A turbomolecular pump's steel casing ends in a flange that closes on the aluminium base. Heights are measured up from the face between the two.

- Casing tube: 304, 156 mm outside, 150 mm inside, lower end at 7 mm; joined for good and leak-tight.
- Base: a spigot 149.9 mm across rises 5.3 mm. An O-ring of 2.5 mm cord sits in its groove, 146.2 mm across at the root, from 1 to 4.3 mm. Squeeze it 20 to 28%.
- Eight M6 screws of class A4-80 with 10 mm heads, tightened to 8 Nm, enter the base on a 168 mm circle, from 22.5°.
- If the rotor crashes, the joint must pass 6.5 kNm.
- For service the casing must come off its O-ring evenly, without prying.
- Vacuum inside, room air outside, about 65 °C.
- Yearly need: 600.

The crash torque passes through the screw holes. Each screw takes 6,500 / (8 × 0.084) = 9.7 kN, which presses on 6 × 8 mm of flange at about 200 MPa. An 8 mm flange of 304 may mark at the holes but will not tear, as its tensile strength is above 500 MPa. The screws have less to spare: 9.7 kN on a thread's 20.1 mm² is 480 MPa of shear, and A4-80 bears about 0.6 × 800 = 480 MPa. Friction between flange and base, some 1 kN a screw at 8 Nm, is no margin, as it fades when the screws yield. Nothing is left for uneven load, so A4-80 screws may not hold, and A2-70 screws would shear. The screws must change to steel of class 12.9, which bears about 0.6 × 1,220 = 730 MPa, half as much again as the load; the flange stays as drawn.

I turn it from 304 so that it can be TIG welded to the tube, which sits in a socket 1 mm deep. The 150 mm bore is finished after welding, because it is the sealing face. It leaves the 2.5 mm cord 1.9 mm of room, a squeeze of 24%. The free O-ring stands 151.2 mm across, so a 1 mm chamfer opens the mouth to 152 mm and leads it in.

With an outside of 180 mm the screw heads lie fully on the flange, 1 mm clear of the tube. Two extra M6 threads, at 30° and 210°, take two of the casing's own screws, which push against the base and lift the casing straight off.

The part in build123d (millimetres):

```python
"""Foot flange."""

from math import cos, radians, sin
from build123d import *

EDGE = 0.5
CLEAR = {3: 3.4, 4: 4.5, 5: 5.5, 6: 6.6}
CASING_D = 156
CASING_BORE = 150
FOOT_T = 8
TUBE_SEAT_D = CASING_D + 0.1
TUBE_SEAT_H = 1
CASING_HOLES = (168, 8, 22.5)
JACK_HOLES = (CASING_HOLES[0], 2, 30)
BASE_D = 180
UPWARD = (Align.CENTER, Align.CENTER, Align.MIN)


def polar(r, angle, z=0):
    return (r * cos(radians(angle)), r * sin(radians(angle)), z)


def places(circle, z=0):
    d, count, first = circle
    return [polar(d / 2, first + 360 * k / count, z) for k in range(count)]


def boss(d, z0, z1, mode=Mode.ADD):
    with Locations((0, 0, min(z0, z1))):
        Cylinder(d / 2, abs(z1 - z0), align=UPWARD, mode=mode)


def bore(d, z0, z1):
    boss(d, z0, z1, Mode.SUBTRACT)


def holes(circle, d, z0, z1):
    with Locations(*places(circle)):
        bore(d, z0, z1)


def rims(part, *circles):
    """The round edges about the axis with these diameters and heights."""
    return [e for e in part.edges().filter_by(GeomType.CIRCLE) for d, z in circles
            if abs(e.radius - d / 2) < 1e-4 and (e.arc_center - Vector(0, 0, z)).length < 1e-4]


stock = 0

with BuildPart() as part:
    boss(BASE_D, -stock, FOOT_T)
    bore(CASING_BORE - 2 * stock, -stock, FOOT_T)
    bore(TUBE_SEAT_D, FOOT_T - TUBE_SEAT_H, FOOT_T)
    chamfer(rims(part, (BASE_D, -stock), (BASE_D, FOOT_T)), EDGE)
    chamfer(rims(part, (CASING_BORE - 2 * stock, -stock)), 2 * EDGE)  # lead-in for the O-ring
    holes(CASING_HOLES, CLEAR[6], 0, FOOT_T)
    holes(JACK_HOLES, 6, 0, FOOT_T)  # here two casing screws jack the casing off its O-ring

result = part.part
```
